Four magnet rings sit in a cup at the top of a pump rotor that turns at 60,000 rpm. This part keeps them there. The magnet bearing pushes them up with an estimated 26 N. Heights are from the top ring's upper face.
- Rings: 28 mm outside, 22 mm bore.
- Cup: stainless 303, bore 27.95 mm H6, open end at 5 mm.
- Inlet disc: Ø44 mm hub round the cup, top at 4 mm. Stay within its outline, so that no blade is covered.
- Fixed setting nut: Ø21 mm, passes up through the middle. Its spanner flats start at 9.85 mm and must stay free.
- The rotor's upper balancing plane is here, trimmed from above through the inlet.
- At service a rod from the inlet holds the rotor here against 2.5 N m.
- High vacuum, up to 90 °C. Yearly need: 1,500.

A flanged ring does all three jobs: it holds the magnets, takes balance screws and gives a rod something to hold. It is turned from 7075-T6, which adds little mass at the top of the rotor. Its rim runs at 129 m/s, so hoop stress is about ρv² = 2,810 × 129² = 47 MPa, and at most three times that beside a hole.

The spigot is 28 mm, pressed into the cup with 0.05 mm of interference. Aluminium expands more than stainless, so heat tightens the fit. The spigot is 5.5 mm long in a 5 mm deep space, so it lands on the magnets before the flange can touch the shaft.

The flange is 41 mm across and 4 mm thick, and ends 0.35 mm below the nut's flats. Eight M3 holes on a 33 mm circle take set screws for balancing. Two plain 3 mm holes on the same circle take the rod. The 23 mm bore leaves 1 mm round the setting nut.

CAD program (OpenSCAD, mm):

```openscad
// Magnet keeper. Its flange is the upper balancing plane, within reach from above through the inlet.

$fn = 96;

EDGE = 0.3;  // break on turned edges
SPIN_RING = [22, 28, 4];
CUP_D = SPIN_RING[1] - 0.05;  // keeps the brittle rings in compression at speed
KEEPER_D = 41;
KEEPER_SPIGOT = 5.5;
KEEPER_H = 9.5;
KEEPER_PIN = 3;
BALANCE_HOLES = 8;
BALANCE_HOLE_D = 3;
UPPER_BALANCE_R = 16.5;
eps = 0.01;

// The turned body, with its square outer corners broken.
module keeper_body() {
    bore = (SPIN_RING[0] + 1) / 2;
    spigot = (CUP_D + 0.05) / 2;
    flange = KEEPER_D / 2;

    rotate_extrude()
        polygon([
            [bore + EDGE, 0],
            [spigot - EDGE, 0],
            [spigot, EDGE],
            [spigot, KEEPER_SPIGOT],
            [flange - EDGE, KEEPER_SPIGOT],
            [flange, KEEPER_SPIGOT + EDGE],
            [flange, KEEPER_H - EDGE],
            [flange - EDGE, KEEPER_H],
            [bore + EDGE, KEEPER_H],
            [bore, KEEPER_H - EDGE],
            [bore, EDGE]
        ]);
}

module flange_hole(d, angle) {
    rotate([0, 0, angle])
        translate([UPPER_BALANCE_R, 0, KEEPER_SPIGOT - eps])
            cylinder(d = d, h = KEEPER_H - KEEPER_SPIGOT + 2 * eps);
}

difference() {
    keeper_body();

    for (k = [0 : BALANCE_HOLES - 1])
        flange_hole(BALANCE_HOLE_D, 360 * k / BALANCE_HOLES);

    // a rod from the inlet holds the rotor here at service
    for (k = [0 : 1])
        flange_hole(KEEPER_PIN, 180 * k + 180 / BALANCE_HOLES);
}
```
